Right half of a toy rover's gearbox body, pushed together without screws; 100,000 a year. Points are (y aft, z up) in mm from the front axle's centre, x from the mid-plane. Outside faces: x 14.4, front y −8.5, rear y 62, top z 44, bottom z 10.
- Left half: 2.5 mm pegs at (2,15.5), (2.5,27), (59.2,41.2), (59.2,12.8).
- Motor, 10 mm round, 8 over flats: mid-plane, z 19.8, y 11.8–26.8; mustn't creep.
- Gear pins, 1.5 x 16: (36.8,19.8), (48.9,23), (40.1,31.8), (14.6,36); their gears end at x 5.5, 0.6, −1.8, 0.
- Main shaft, a 2.5 mm hexagon, passes at (28,28.6). Its output gear's near face is at x −5.7, across the mid-plane, and mustn't slide toward this half.
- Drill pinion: 4.8 mm sleeve at z 36, y 4.7–7.5; its rear end, y 10.3, pushes aft with 27 N. Its shaft, also a 2.5 mm hexagon, leaves through the front.
- Polycarbonate cover: 2.5 mm pegs at (0.8,39), (22.5,34), (53.5,28.5).
- Cap: 3.4 mm snap shank at (17,39.5).
- Wheel carrier: 4 mm sockets, 6 deep, at (5.5,20.4), (50.5,20.4), (20.5,19.5), (35.5,19.5); carries 15 N.
- Nose, cowl, deck: 2.5 mm sockets (the cowl's 2.7) at x 7; front z 32.5, 40.5; top y −4, 17, 55.
- Board, 22 x 9 x 1: y 58.2, z 33.8. Its connector, 5.9 wide and 4.5 high, leaves through the rear wall at the mid-plane, z 32.5.
- Motor's leads, two of 0.8 mm: guided at (33,38).
- Cross member, 6 mm round: passes outside the lower front corner at (−7.6,16).
- Spare 3 mm socket in the flank: (−3.6,28.5).

So many interfaces in one piece, at this volume, call for an injection moulding. ABS takes the press fits. The wall is 1.2 mm.

The pegs for nose, cowl and deck point forward and up, across the mould's opening. They all lie at x = 7, so I put the parting line there, with the walls tapering both ways from it, and need no slides for them.

Ribs form the motor's cradle, and two more stand 0.1 mm off the ends of the can, so it can't creep. Each gear pin stands in a blind 1.55 mm bore, in a boss that also ends its gear's travel. A rib 0.2 mm behind the drill pinion takes its 27 N.

Polycarbonate and ABS shrink differently. The cover's middle peg therefore gets a round socket, and the end ones get slots with 0.2 mm of float each way. The carrier's pegs are 5 mm long, tapered, tight only near the root, and cored to avoid sink marks.

The part in build123d (millimetres):

```python
"""Right shell. Built with x outward from the mid-plane, then mirrored: the finished part lies at negative x."""

from math import cos, radians, sin, sqrt, tan
from build123d import *

WALL = 1.2
DRAFT = 0.6  # degrees; faces up to 3 mm deep go without
SLOPE = tan(radians(DRAFT))
PRESS = 0.01  # a peg is so much larger than a plain socket, about 17 N each; such pegs locate pieces that a barb, lip or neighbour locks
LIGHT_PRESS = 0.02  # here a clearance: the carrier pegs are so much smaller than their sockets near the tip
ROOM = 0.15  # each side of what is only laid in
PLAY = 0.2  # a journal is so much smaller than its bore
END_PLAY = 0.1
LEAD = 0.3  # lead-in chamfer
PEG_D, PEG_L, SEAT_L = 2.5, 2.8, 3.0
BIG_PEG_D = 3.0
BOSS_D = 4.8
HEX_CLEAR = 3.8  # the bars pass the shells untouched; only round hubs run in bores
OUTPUT_HUB_D, OUTPUT_PLAY = 5.0, 0.15
WHEELBASE = 56.0
MAIN_AT = (WHEELBASE / 2, 28.6)
INNER_MODULE = 0.5
SHIFT = 0.3
TAKE_OFF_SHIFT = -0.1
MOTOR_TEETH = 8
PINION_TEETH = 10
SPUR_TEETH = 40
TAKE_OFF_TEETH = 22
DRILL_PINION_TEETH = 12
SPUR_FACE, SPUR_STEP, FIRST_SPUR_X = 1.6, 2.4, 0.9
GEAR_HUB_D, GEAR_HUB_L, PINION_L = 3.5, 1.5, 2.8
PIN_L = 16.0
PIN_SEAT = 1.55
TRAIN_ANGLES = (15, -45, 195)  # main shaft to second spur, to first spur, to crown
MOTOR_D = 10.0
MOTOR_FLATS = 8.0
MOTOR_L = 15.0
MOTOR_TO_CROWN = 10.0
MOTOR_STOP_X = INNER_MODULE * (MOTOR_TEETH / 2 + 1 + SHIFT) + 0.45  # the can's end stops keep clear of the pinion's tips
BODY_X, BODY_FRONT, BODY_REAR, BODY_LOW, BODY_TOP = 14.4, -8.5, 62.0, 10.0, 44.0
PEG_X = 7.0  # the upright and forward pegs lie on the shells' parting line
SHELL_POSTS = [(2.0, 15.5), (2.5, 27.0), (59.2, 41.2), (59.2, 12.8)]
NOSE_PEGS_Z, COWL_PEG_Y, DECK_PEGS_Y = (32.5, 40.5), -4.0, (17.0, 55.0)
COVER_PEGS = [(0.8, 39.0), (22.5, 34.0), (53.5, 28.5)]
CARRIER_PEGS = [(MAIN_AT[0] + s * y, z) for y, z in ((22.5, 20.4), (7.5, 19.5)) for s in (-1, 1)]  # the first two stand beside the wheels
CARRIER_PEG_D, CARRIER_PEG_L = 4.0, 5.0
COVER_DATUM = COVER_PEGS[1]
PEG_FLOAT = 0.2  # the cover's two end pegs float so far each way in slots
SPARE_AT = (-3.6, 28.5)
CAP_AT = (17.0, 39.5)
CAP_SHANK_D = 3.4
CAP_SEAT = 5.0
BOARD_W, BOARD_H, BOARD_T, BOARD_Y, BOARD_Z = 22.0, 9.0, 1.0, 58.2, 33.8
SOCKET_Z = 32.5
SOCKET_SIZE = (5.9, 4.5, 6.0)
LEAD_GUIDE = (33.0, 38.0)
DRILL_Z = 36.0
DRILL_PINION_Y = 7.5
DRILL_SLEEVE_D = 4.8
UP = (0, 0, 1)
LEFT = (1, 0, 0)
RIGHT = (-1, 0, 0)
AFT = (0, 1, 0)
AHEAD = (0, -1, 0)


def polar(radius, angle, origin=(0, 0)):
    return origin[0] + radius * cos(radians(angle)), origin[1] + radius * sin(radians(angle))


def inner_centres(teeth, other, shifts=0.0):
    return INNER_MODULE * ((teeth + other) / 2 + shifts)


def crown_root(pinion_teeth):
    """From a pinion's axis to the face that the crown's teeth stand on."""
    return INNER_MODULE * (pinion_teeth / 2 + SHIFT + 1.25)


STAGE = inner_centres(PINION_TEETH, SPUR_TEETH)
SECOND_AT = polar(STAGE, TRAIN_ANGLES[0], MAIN_AT)
FIRST_AT = polar(STAGE, TRAIN_ANGLES[1], SECOND_AT)
CROWN_AT = polar(STAGE, TRAIN_ANGLES[2], FIRST_AT)
TAKE_OFF_AT = (MAIN_AT[0] - sqrt(inner_centres(SPUR_TEETH, TAKE_OFF_TEETH, TAKE_OFF_SHIFT - SHIFT) ** 2 - (DRILL_Z - MAIN_AT[1]) ** 2), DRILL_Z)
SECOND_SPUR_X, OUTPUT_X = FIRST_SPUR_X + SPUR_STEP, FIRST_SPUR_X + 2 * SPUR_STEP
CROWN_X, TAKE_OFF_X = -crown_root(MOTOR_TEETH), crown_root(DRILL_PINION_TEETH)
CROWN_L, TAKE_OFF_L = FIRST_SPUR_X + SPUR_FACE + 0.4 - CROWN_X, OUTPUT_X + SPUR_FACE + 0.3 - TAKE_OFF_X
GEAR_SPANS = {CROWN_AT: (CROWN_X - WALL - GEAR_HUB_L, CROWN_X + CROWN_L),
              FIRST_AT: (FIRST_SPUR_X - GEAR_HUB_L, FIRST_SPUR_X + SPUR_FACE + PINION_L),
              SECOND_AT: (SECOND_SPUR_X - GEAR_HUB_L, SECOND_SPUR_X + SPUR_FACE + PINION_L),
              TAKE_OFF_AT: (0, TAKE_OFF_X + TAKE_OFF_L)}
MOTOR_Y, MOTOR_Z = CROWN_AT[0] - MOTOR_TO_CROWN, CROWN_AT[1]
INSIDE_X = BODY_X - WALL


def side_view(x):
    """Sketch plane for (y, z) outlines; it extrudes toward the left."""
    return Plane.YZ.offset(x)


def front_view(y):
    """Sketch plane for (x, z) outlines; it extrudes toward the nose."""
    return Plane.XZ.offset(-y)


def outline(plane, points, radius=0):
    with BuildSketch(plane) as sketch:
        Polygon(*points, align=None)
        if radius:
            fillet(sketch.vertices(), radius)
    return sketch.sketch


def patch(plane, u0, u1, v0, v1, radius=0):
    return outline(plane, [(u0, v0), (u1, v0), (u1, v1), (u0, v1)], radius)


def inset(points, by):
    """The polygon with every side moved inward."""
    ring = [Vector(*p) for p in points]
    turn = 1 if sum(a.cross(b).Z for a, b in zip(ring, ring[1:] + ring[:1])) > 0 else -1
    normals = [Vector(UP).cross(b - a).normalized() * turn for a, b in zip(ring, ring[1:] + ring[:1])]
    moved = [p + (m + n) * (by / (1 + m.dot(n))) for p, m, n in zip(ring, normals[-1:] + normals, normals)]
    return [(p.X, p.Y) for p in moved]


def drafted(plane, points, height, draft=DRAFT):
    """Sections for a loft that narrows as it leaves the plane."""
    return [outline(plane, points), outline(plane.offset(height), inset(points, abs(height) * tan(radians(draft))))]


def corners(u0, u1, v0, v1):
    return [(u0, v0), (u1, v0), (u1, v1), (u0, v1)]


def turned(at, way, profile):
    """A round feature: profile is (radius, distance along way)."""
    face = Face(Wire.make_polygon([(r, 0, h) for r, h in [(0, profile[0][1]), *profile, (0, profile[-1][1])]]))
    return Solid.revolve(face, 360, Axis.Z).moved(Plane(at, z_dir=way).location)


def rod(at, way, d, length):
    return turned(at, way, [(d / 2, 0), (d / 2, length)])


def boss(at, way, d, length, slope=SLOPE):
    """Drafted, d across at its far end."""
    return turned(at, way, [(d / 2 + length * slope, 0), (d / 2, length)])


def peg(at, way, d=PEG_D, length=PEG_L):
    r = (d + PRESS) / 2
    return turned(at, way, [(r, -0.2), (r, length - LEAD), (r - LEAD, length)])


def socket(at, way, d=PEG_D, depth=SEAT_L, lead=LEAD):
    """Straight where it grips its peg, drafted beyond."""
    beyond = [(d / 2 - (depth - SEAT_L) * 2 * SLOPE, depth)] if depth > SEAT_L + LEAD else []
    return turned(at, way, [(d / 2 + lead, 0), (d / 2, lead), (d / 2, SEAT_L if beyond else depth), *beyond])


def slotted_socket(at, way, d=PEG_D, depth=SEAT_L, slope=0.0):
    """Opens at the shell's flank, d high at its far end. It holds its peg up and down, and leaves it free along the rover."""
    mouth = d + 2 * (depth - LEAD) * slope
    rings = ((0, mouth + 2 * LEAD), (LEAD, mouth), (depth, d))
    with BuildPart() as slot:
        for deep, wide in rings:
            with BuildSketch(side_view(BODY_X + way[0] * deep)):
                with Locations(at):
                    SlotCenterToCenter(2 * PEG_FLOAT, wide)
        loft(ruled=True)
    return slot.part


def bore(at, way, d, depth, lead=0.15, slope=0.0):
    """A running or locating hole, d across at its far end."""
    r = d / 2 + (depth - lead) * slope
    return turned(at, way, [(r + lead, 0), (r, lead), (d / 2, depth)])


BODY_OUTLINE = [(BODY_FRONT, BODY_TOP), (BODY_FRONT, 21.0), (-4.0, 19.0), (-4.0, 12.5), (-1.5, BODY_LOW),
                (BODY_REAR - 1, BODY_LOW), (BODY_REAR, BODY_LOW + 1), (BODY_REAR, BODY_TOP)]


def rib(y0, y1, z0, z1, to_x):
    """Sections of a rib that stands on the shell's wall, with the given size at its free edge."""
    return drafted(side_view(to_x), corners(y0, y1, z0, z1), INSIDE_X + 0.1 - to_x, -DRAFT)


side = -1

floor, roof = BODY_LOW + WALL / 2, BODY_TOP - WALL / 2
with BuildPart() as half:
    loft([drafted(side_view(PEG_X), BODY_OUTLINE, -PEG_X)[1], *drafted(side_view(PEG_X), BODY_OUTLINE, BODY_X - PEG_X)], ruled=True)
    loft(drafted(side_view(0), inset(BODY_OUTLINE, WALL), INSIDE_X), ruled=True, mode=Mode.SUBTRACT)

    # Motor cradle
    motor_rear = MOTOR_Y - MOTOR_L
    loft(rib(motor_rear + 2, motor_rear + 2 + WALL, floor, MOTOR_Z + 6.4, 0), ruled=True)
    loft(rib(MOTOR_Y - 3 - WALL, MOTOR_Y - 3, floor, MOTOR_Z + (6.4 if side < 0 else -1.2), 0), ruled=True)
    with BuildSketch(front_view(MOTOR_Y)):
        with Locations((0, MOTOR_Z)):
            Circle((MOTOR_D + END_PLAY) / 2)
            Rectangle(MOTOR_FLATS + END_PLAY, 2 * MOTOR_D, mode=Mode.INTERSECT)
    extrude(amount=MOTOR_L, mode=Mode.SUBTRACT)
    if side < 0:
        for y in (motor_rear - END_PLAY - WALL, MOTOR_Y + END_PLAY):
            loft(rib(y, y + WALL, floor, MOTOR_Z + 2, MOTOR_STOP_X), ruled=True)

    # Bearing and end stop of the drill pinion, and the guide for the motor's leads
    loft(rib(DRILL_PINION_Y - 1.9, DRILL_PINION_Y - END_PLAY, DRILL_Z - DRILL_SLEEVE_D / 2 - 1.4, roof, 0), ruled=True)
    add(rod((0, DRILL_PINION_Y + 1, DRILL_Z), AHEAD, DRILL_SLEEVE_D + PLAY, 4), mode=Mode.SUBTRACT)
    add(rod((0, BODY_FRONT - 1, DRILL_Z), AFT, HEX_CLEAR, 3), mode=Mode.SUBTRACT)
    if side < 0:
        stop_y = DRILL_PINION_Y + PINION_L + 2 * END_PLAY
        loft(rib(stop_y, TAKE_OFF_AT[0] - 1.2, DRILL_Z - 0.6, DRILL_Z + 0.6, END_PLAY), ruled=True)
        loft(rib(LEAD_GUIDE[0] - 0.5, LEAD_GUIDE[0] + 0.5, LEAD_GUIDE[1] - 2.5, roof, 5), ruled=True)
        extrude(patch(side_view(5), LEAD_GUIDE[0] - 1, LEAD_GUIDE[0] + 1, LEAD_GUIDE[1] - 1.2, LEAD_GUIDE[1] + 1.2), 3, mode=Mode.SUBTRACT)

    # Slot for the board
    board_low = BOARD_Z - BOARD_H / 2 - ROOM
    loft(rib(BOARD_Y - WALL, BODY_REAR - WALL / 2, board_low - 1, board_low + BOARD_H + 1.3, BOARD_W / 2 - 1.5), ruled=True)
    slot = patch(side_view(BOARD_W / 2 + ROOM), BOARD_Y - ROOM, BOARD_Y + BOARD_T + ROOM, board_low, board_low + BOARD_H + 2 * ROOM)
    extrude(slot, -2, mode=Mode.SUBTRACT)
    extrude(patch(side_view(0), BODY_REAR - 2, BODY_REAR + 1, SOCKET_Z - SOCKET_SIZE[1] / 2 - ROOM, SOCKET_Z + SOCKET_SIZE[1] / 2 + ROOM),
            SOCKET_SIZE[0] / 2 + ROOM, mode=Mode.SUBTRACT)

    # Bosses of the gear pins
    for at, (low, high) in GEAR_SPANS.items():
        end = side * (high if side > 0 else low) + END_PLAY
        add(boss((INSIDE_X, *at), RIGHT, GEAR_HUB_D, INSIDE_X - end))
        depth = (PIN_L - high + low) / 2 - END_PLAY
        add(bore((end, *at), LEFT, PIN_SEAT, depth + END_PLAY, LEAD, SLOPE), mode=Mode.SUBTRACT)

    # The output gear runs in a boss of the left half, and a rib of the right half keeps it there
    if side > 0:
        end = OUTPUT_X + SPUR_FACE + END_PLAY
        add(boss((INSIDE_X, *MAIN_AT), RIGHT, OUTPUT_HUB_D + 2 * WALL, INSIDE_X - end))
        add(bore((end, *MAIN_AT), LEFT, OUTPUT_HUB_D + OUTPUT_PLAY, BODY_X - end, LEAD, SLOPE), mode=Mode.SUBTRACT)
    else:
        y, z = MAIN_AT[0] - HEX_CLEAR / 2 - LEAD, MAIN_AT[1]
        loft(rib(y - WALL, y, z - 1.4, z + 2.4, END_PLAY - OUTPUT_X), ruled=True)
        add(rod((BODY_X, *MAIN_AT), RIGHT, HEX_CLEAR, WALL), mode=Mode.SUBTRACT)

    # Posts that join the halves until nose wings and deck skirts straddle them
    for at in SHELL_POSTS:
        add(boss((INSIDE_X, *at), RIGHT, 3.6 if side > 0 else BOSS_D - 0.4, INSIDE_X))
        if side > 0:
            add(peg((0, *at), RIGHT))
        else:
            add(socket((0, *at), LEFT, depth=6.5), mode=Mode.SUBTRACT)
            add(bore((BODY_X, *at), RIGHT, 2.1, 6.5, slope=2 * SLOPE), mode=Mode.SUBTRACT)

    # Sockets for cover and cap, and the spare one; pegs for carrier, nose plate, cowl and deck
    loft(rib(CAP_AT[0] - 2.5, CAP_AT[0] + 2.5, CAP_AT[1], roof, BODY_X - CAP_SEAT), ruled=True)
    add(boss((INSIDE_X, *CAP_AT), RIGHT, CAP_SHANK_D + 2.2, CAP_SEAT - WALL))
    add(bore((BODY_X, *CAP_AT), RIGHT, CAP_SHANK_D, CAP_SEAT, LEAD, SLOPE), mode=Mode.SUBTRACT)
    for at, d in [*[(at, PEG_D) for at in COVER_PEGS], (SPARE_AT, BIG_PEG_D)]:
        add(rod((INSIDE_X, *at), RIGHT, d + 2.2, 1.8))
        add(socket((BODY_X, *at), RIGHT, d) if at in (COVER_DATUM, SPARE_AT) else slotted_socket(at, RIGHT), mode=Mode.SUBTRACT)
    for at in CARRIER_PEGS:  # tapered like their sockets, and tight only near the root
        rings = [((CARRIER_PEG_D + fit) / 2 - h * SLOPE, h) for fit, h in ((PRESS, 0), (PRESS, PEG_L), (-LIGHT_PRESS, CARRIER_PEG_L - LEAD), (-2 * LEAD, CARRIER_PEG_L))]
        add(turned((BODY_X, *at), LEFT, rings))
        add(bore((BODY_X + CARRIER_PEG_L, *at), RIGHT, CARRIER_PEG_D - 2 * WALL, CARRIER_PEG_L - WALL, slope=SLOPE), mode=Mode.SUBTRACT)  # cored
    for z in NOSE_PEGS_Z:
        add(peg((PEG_X, BODY_FRONT, z), AHEAD))
    for y in (COWL_PEG_Y, *DECK_PEGS_Y):
        add(peg((PEG_X, y, BODY_TOP), UP, length=2.2))
    if side < 0:
        mirror(about=Plane.YZ, mode=Mode.REPLACE)

result = half.part
```
